Measure the torque in a robot's wrist joint: 40 N·m at work, 86 at the end stops. The part joins gear to link and must bend measurably under torque, but not under the arm's weight.

Heights in mm, z toward the link:
- Gear cup: face z = 14, bore 18, twelve M3 on a 26 circle from 0°.
- Main bearing's turning ring: face z = 14, with a raised rim of 87.6 bore, 1.5 high. Its fixed ring ends at z = 14.
- Link: face z = 21 in a 90 bore, bearing only outside 69; eight M3 from below on an 81 circle from 22.5°, one 4 pin at 0°.
- Cable tube, 12 outside, end at z = 19; cables need 10.5.
- Amplifier board on the link side: two M2.5 on a 36 circle at 45° and 225°.
- Grease cover: a rubber ring 0.5 thick, 32.6 inside and 74.4 outside, bonded on the gear side over any opening.

Eight strain gauges go at radius 24 to 27.5. 1,600 a year.

Hub and rim are joined by four spokes. The rim is clamped between bearing and link, so the arm's weight passes through it and the spokes see the torque.

I turn the ring from 7075, which is strong and strains well, and mill four windows between radius 21 and 34.5. The spokes left are 6 mm wide and 6 deep, with 3.5 mm corner radii. At 40 N·m each carries about 360 N. Bending at the hub is 360 × 6.75 / 36 = 68 MPa. A 2.5 mm hole at radius 27 leaves two strips, 1.75 mm at their thinnest. At radius 26 they are 2.25 mm thick and bend at 180 × 1 / 5.06 = 35.6 MPa. The spoke's own bending, taken at the hole's middle, adds 360 × 0.75 / 35.4 = 7.6, so its flank reaches 43 MPa there, against 17.5 without the hole, which puts strain where the gauges sit. At 86 N·m the nominal stresses at hub and flank are 146 and 93 MPa, and 7075 yields near 500.

Between hub and rim the underside is relieved by 1 mm, clear of the fixed bearing ring. The grease cover shuts the windows there and leaves 0.5 mm of that gap. An 18 mm pilot, 2.5 long, centres the gear cup, and an 87.6 mm register centres the bearing. The tube is bonded in a 12.04 mm bore against a shoulder.

The part in build123d (millimetres):

```python
"""Torque sensor ring 20."""

import math
from types import SimpleNamespace
from build123d import *

WRIST_R = 52


def polar(r, angle, z=None):
    x, y = r * math.cos(math.radians(angle)), r * math.sin(math.radians(angle))
    return (x, y) if z is None else (x, y, z)


def spaced(count, start=0):
    return [start + k * 360 / count for k in range(count)]


PITCH = {2: 0.4, 2.5: 0.45, 3: 0.5, 4: 0.7, 5: 0.8, 6: 1, 8: 1.25}
CLEAR = {2: 2.4, 2.5: 2.9, 3: 3.4, 4: 4.5, 5: 5.5, 6: 6.6, 8: 9}
PLAY = 0.02
SLIP = 0.06
PIN_GRIP = 0.02  # holes for pressed pins are reamed this much under size
LEAD = 0.5  # lead-in chamfers


class Sizes(SimpleNamespace):
    __hash__ = object.__hash__

    def plus(self, **more):
        return Sizes(**{**vars(self), **more})


WRIST = Sizes(  # what both wrist joints share
    frame="wrist", link_r=WRIST_R, seam_z=11, screw=3, small=2.5, dowel=(3, 16), pin=4, pin_l=28, stop=5, stop_floor=-2.5, stop_top=2.5, step_z=2.5, groove_w=8,
    gear_r=35, spigot_r=27.5, spline_h=6, body_circle=31.2, body_screw_l=25, own_screw_l=16,
    roller_h=8, roller=2, race_r=35.5, out_r=45, out_circle=40.5, out_screw_z=6, out_screw_l=20, roller_grams=(85, 188), seal_r=48, seal_h=3,
    ring_h=7, register_r=43.8, relief_r=37.5, window_r=34.5, gauge_r=27, out_flange=6, shield_h=3, carrier_h=5, link_flange=4,
    front=(30, 37, 4), rear=(20, 27, 4), front_z=-3, bore_r=7, shaft_seal_r=8, cam_pilot_r=9.5, cam_circle=12, cam_screw_l=8,
    brake_seat_r=9.3, brake_flats=17.4, code_seat_r=8.6, tube_r=6, tube_bore_r=5.25, lead_hole=5,
    brake="Wrist", brake_r=25, brake_h=10, brake_circle=21.5, brake_screw_l=10, brake_nm=0.4, brake_watts=6, brake_grams=85,
    code_r=18, reader_r=24.5, reader_circle=21.5, grip_z=-2.5)
SMALL = WRIST.plus(
    motor=50, stator_l=16, stack_l=8, magnet_r=17.5, rotor_seat_r=15, motor_nm=0.3, motor_grams=(62, 24), lead_well=8,
    gear=20, cup_r=25.4, cup_l=14, boss_r=16, boss_h=3, cup_circle=13, cup_screw=(3, 8), cam_h=5.2,
    gear_grams=(65, 22, 43), hub_r=21, spoke=6, rated=34, peak=40)
BOLTS, CUP_BOLTS = spaced(8, 22.5), spaced(12)  # angles of the screw circles, and of the flexspline's
QUARTERS = spaced(4)
SENSOR_SPOTS = [polar(18, a) for a in (45, 225)]
REGISTER_H = 1.5  # rim of the main bearing, which centres torque ring and flexspline


def circle(r, angles):
    return [polar(r, a) for a in angles]


def hole(kind, d, spots, z, depth, thread=0, way=-1, blind=False):
    """Holes along z whose mouths lie at z and look toward way. kind: drill, flat, ream or tap."""
    return Sizes(kind=kind, d=d, spots=spots, z=z, depth=depth, thread=thread or depth, way=way, blind=blind or bool(thread))


def levels(d):
    """Where the faces of a drive lie along its axis."""
    z = Sizes(rollers=d.spline_h + d.roller_h, flange=-d.shield_h - d.carrier_h, collar=d.front_z - d.front[2])
    z.top, z.seat = z.rollers + d.ring_h, z.flange - d.link_flange
    if hasattr(d, "motor"):
        z.stator = z.flange - 0.5
        z.stack = z.stator - (d.stator_l - d.stack_l) / 2
        z.wall = z.stator - d.stator_l - 1
        z.brake = z.wall - d.rear[2] - 2
        z.tail = z.brake - d.brake_h
    return z


def outline(corners):
    """The polygon through (r, z) corners; a third number chamfers that corner."""
    points = []
    for k, (r, z, *cut) in enumerate(corners):
        for other in (corners[k - 1], corners[(k + 1) % len(corners)]) if cut else ():
            share = cut[0] / math.dist((r, z), other[:2])
            points.append((r + (other[0] - r) * share, z + (other[1] - z) * share))
        points += [] if cut else [(r, z)]
    return points


def turn(corners, at=Location(), mode=Mode.ADD):
    """Revolves a half section about the z axis of at."""
    with BuildSketch(at * Plane.XZ.location) as half:
        Polygon(*outline(corners), align=None)
    return revolve(half.sketch, Axis.Z.located(at), mode=mode)


def rod(d, length, at):
    return Solid.make_cylinder(d / 2, length, Plane(at))


def drill(holes, at=Location()):
    for h in holes:
        mouths = [at * Pos(x, y, h.z) * Rot(90 + 90 * h.way, 0, 0) for x, y in h.spots]
        add([rod(h.d, h.thread, m) for m in mouths], mode=Mode.SUBTRACT)
        if h.depth > h.thread:
            add([rod(h.d - PITCH[h.d], h.depth, m) for m in mouths], mode=Mode.SUBTRACT)


def ring_section(d):
    z, rim = levels(d), d.relief_r
    hub = [(d.boss_r, z.rollers + 1), (d.boss_r, d.cup_l)]
    pilot, register, step = d.tube_r + 3, d.register_r, z.rollers + REGISTER_H + 0.3
    return [(d.tube_bore_r, z.top, 0.3), (d.out_r - SLIP, z.top, LEAD), (d.out_r - SLIP, step, 0.3),
            (register, step), (register, z.rollers, 0.3), (rim, z.rollers),
            (rim, z.rollers + 1), *hub, (pilot, d.cup_l), (pilot, d.cup_l - 2.5, LEAD), (d.tube_r + PLAY, d.cup_l - 2.5, LEAD),
            (d.tube_r + PLAY, z.top - 2), (d.tube_bore_r, z.top - 2)]


def ring_holes(d):
    z = levels(d)
    return [hole("drill", CLEAR[d.screw], circle(d.out_circle, BOLTS), z.top, d.ring_h, way=1),
            hole("ream", d.pin - PIN_GRIP, [(d.out_circle, 0)], z.top, d.ring_h, way=1),
            hole("tap", d.cup_screw[0], circle(d.cup_circle, CUP_BOLTS), z.top, z.top - d.cup_l, way=1),
            hole("tap", 2.5, SENSOR_SPOTS, z.top, z.top - d.cup_l, thread=d.ring_h - 1, way=1).plus(blind=False)]


WINDOW_R = 3.5  # corners of the torque ring's windows


def spoke_openings(d):
    return [hole("drill", d.spoke / 2 - 0.5, circle(d.gauge_r, QUARTERS), levels(d).top, d.ring_h - 1, way=1)]


def ring_windows(d):
    with BuildSketch() as windows:
        Circle(d.window_r)
        Circle(d.hub_r, mode=Mode.SUBTRACT)
        Rectangle(2 * d.gear_r, d.spoke, mode=Mode.SUBTRACT)
        Rectangle(d.spoke, 2 * d.gear_r, mode=Mode.SUBTRACT)
        fillet(windows.vertices(), WINDOW_R)
    return windows.sketch


d = SMALL

with BuildPart() as piece:
    turn(ring_section(d))
    extrude(Pos(0, 0, levels(d).top) * ring_windows(d), -d.ring_h, mode=Mode.SUBTRACT)
    drill(ring_holes(d) + spoke_openings(d))

result = piece.part
```
